Under a camera quadcopter, two tubes run fore and aft and carry sliding trays for camera and battery. Each tube sits in soft rubber at the front; this bracket holds its rear end. Datum: the tube's axis, at the line of the bracket's screws.
- Tube: 10 mm outside, 8 mm bore, ending 10.5 mm behind the datum.
- A 2 mm plate lies with its underside 13 mm above the axis. It has two 2.4 mm holes, 14 mm apart across the tube.
- Pushing a tray drags on both tubes with about 70 N together; they must not shift.
- A tray's top face passes 13 mm below the axis.
- Trays stop against the bracket's front, which may stand up to 4 mm ahead of the datum.
- The tube must come out for repair and go back to the same place.
- 4,000 a year, outdoors.

Each tube may be dragged with 35 N, and still has to come out, so it is gripped in a slit collar with one M2.5 pinch screw. By estimate this holds 300 N lengthwise. A 1.5 mm lip at the back stops the tube, which sets its place again after a repair.

At 4,000 a year, a foot, collar and ears in one piece suit moulding in PA6-GF30. The mould parts across the tube's axis, round a core pin. The pinch screw lies crosswise to that, so its hole is drilled in a jig. The foot's core and pilots lie crosswise too, and need a slide.

The collar is 14 mm across, about 2 mm thick, and grips 14 mm of tube. Its ears are 4 mm thick and run its whole length, with the screw at the middle of the grip. They end 12 mm below the axis, which leaves 1 mm over a passing tray.

The foot is 20 mm wide, cored, with two pilots for thread-forming screws.

The part in CadQuery (millimetres):

```python
"""Rail clamp. Each holds its rail lengthwise with 300 N; a tray slides on both rails with some 70 N"""

import math

import cadquery as cq

M2_5_HOLE = 2.7
CORNER_R = 1  # in the foot's core
LEAD_IN = 0.4  # at the bore's mouth; twice this rounds the outer corners
TUBE_D, TUBE_BORE, TUBE_L = 10, 8, 245  # the rail
RAIL_NOSE = -168
HANGER_W = 20
HANGER_T = 7
HANGER_H = 13
HANGER_SCREWS = 14
HANGER_PILOT = 1.8
HANGER_PILOT_DEPTH = 6.8
HANGER_CORE = (7, 3)
DRAFT = 0.6
BODY_HANGER_AT = 66.5
CLAMP_R, CLAMP_FOOT, CLAMP_CORE_DEPTH = 7, 8.5, 6  # the collar's radius, the foot's height and the depth of its core
CLAMP_SCREW_AT, CLAMP_EAR_TO, CLAMP_LIP = (9, 3.5), 12, 1.5
CLAMP_SEAT = RAIL_NOSE + TUBE_L - BODY_HANGER_AT
CLAMP_PLAY, SLIT = 0.1, 1.4  # the slit stays open when the screw is tight
EAR_T = 4
EAR_BLEND = 2
PINCH_GRIP = SLIT + 2 * EAR_T


def drafted(with_foot, height):
    """The collar's outline, with or without the foot, drawn up from the parting plane, with draft on its sides. The foot's end stays square."""
    ear, side, corner = PINCH_GRIP / 2, HANGER_W / 2, LEAD_IN * 2
    shoulder = CLAMP_FOOT - HANGER_H

    # the blends' centres, and where the blends touch the collar
    reach = CLAMP_R + EAR_BLEND
    touch = CLAMP_R / reach
    ear_x = ear + EAR_BLEND
    ear_y = math.sqrt(reach**2 - ear_x**2)
    foot_y = shoulder + EAR_BLEND
    foot_x = math.sqrt(reach**2 - foot_y**2)

    outline = (
        cq.Workplane("XY", origin=(0, 0, -1))
        .moveTo(-ear + corner, CLAMP_EAR_TO)
        .lineTo(ear - corner, CLAMP_EAR_TO)
        .tangentArcPoint((ear, CLAMP_EAR_TO - corner), relative=False)
        .lineTo(ear, ear_y)
        .tangentArcPoint((ear_x * touch, ear_y * touch), relative=False)
    )
    if with_foot:
        outline = (
            outline.tangentArcPoint((foot_x * touch, foot_y * touch), relative=False)
            .tangentArcPoint((foot_x, shoulder), relative=False)
            .lineTo(side - corner, shoulder)
            .tangentArcPoint((side, shoulder - corner), relative=False)
            .lineTo(side, -HANGER_H)
            .lineTo(-side, -HANGER_H)
            .lineTo(-side, shoulder - corner)
            .tangentArcPoint((-side + corner, shoulder), relative=False)
            .lineTo(-foot_x, shoulder)
            .tangentArcPoint((-foot_x * touch, foot_y * touch), relative=False)
        )
    outline = (
        outline.tangentArcPoint((-ear_x * touch, ear_y * touch), relative=False)
        .tangentArcPoint((-ear, ear_y), relative=False)
        .lineTo(-ear, CLAMP_EAR_TO - corner)
        .tangentArcPoint((-ear + corner, CLAMP_EAR_TO), relative=False)
        .close()
    )

    # a steep chamfer makes the draft; it follows the tangent edges around the outline
    above = cq.Workplane("XY").box(
        2 * HANGER_W, 2 * HANGER_W, height + 1, centered=(True, True, False)
    )
    return (
        outline.extrude(height + 1, clean=False)
        .faces(">Z")
        .edges(">Y")
        .chamfer(height, height * math.tan(math.radians(DRAFT)))
        .intersect(above)
    )


def clamp_moulding():
    """Drawn upside down: the rail runs along z, with +z aft, and the foot looks toward -y, which is up. The origin is the datum. The rail comes from -z and stops on the lip. The ears run the collar's whole length."""
    half, bore = HANGER_T / 2, (TUBE_D + CLAMP_PLAY) / 2
    length = CLAMP_SEAT + CLAMP_LIP
    hanger = drafted(True, half)
    collar = drafted(False, length)

    narrow = SLIT / 2
    wide = narrow + length * math.tan(math.radians(DRAFT))
    slit = (
        cq.Workplane("XZ")
        .polyline(
            [
                (narrow, 0),
                (wide, length),
                (-wide, length),
                (-narrow, 0),
                (-wide, -length),
                (wide, -length),
            ]
        )
        .close()
        .extrude(-(CLAMP_EAR_TO + 1))
    )

    foot = cq.Workplane("ZX", origin=(0, -HANGER_H, 0))  # looks into the foot
    core = foot.placeSketch(
        cq.Sketch().rect(HANGER_CORE[1], HANGER_CORE[0]).vertices().fillet(CORNER_R)
    ).extrude(CLAMP_CORE_DEPTH, taper=2 * DRAFT)
    pilots = (
        cq.Workplane("ZX", origin=(0, -HANGER_H, 0))
        .pushPoints([(0, -HANGER_SCREWS / 2), (0, HANGER_SCREWS / 2)])
        .circle(HANGER_PILOT / 2)
        .extrude(HANGER_PILOT_DEPTH)
    )

    return (
        hanger.union(hanger.mirror("XY"))
        .union(collar)
        .faces("<Z")
        .workplane(origin=(0, 0, 0))
        .cskHole(2 * bore, 2 * (bore + LEAD_IN), 90, depth=CLAMP_SEAT + half)
        .faces("<Z")
        .workplane(origin=(0, 0, 0))
        .hole(TUBE_BORE)
        .cut(slit)
        .cut(core)
        .cut(pilots)
    )


screw = (
    cq.Workplane("YZ")
    .moveTo(*CLAMP_SCREW_AT)
    .circle(M2_5_HOLE / 2)
    .extrude(PINCH_GRIP / 2, both=True)
)

result = clamp_moulding().cut(screw)
```
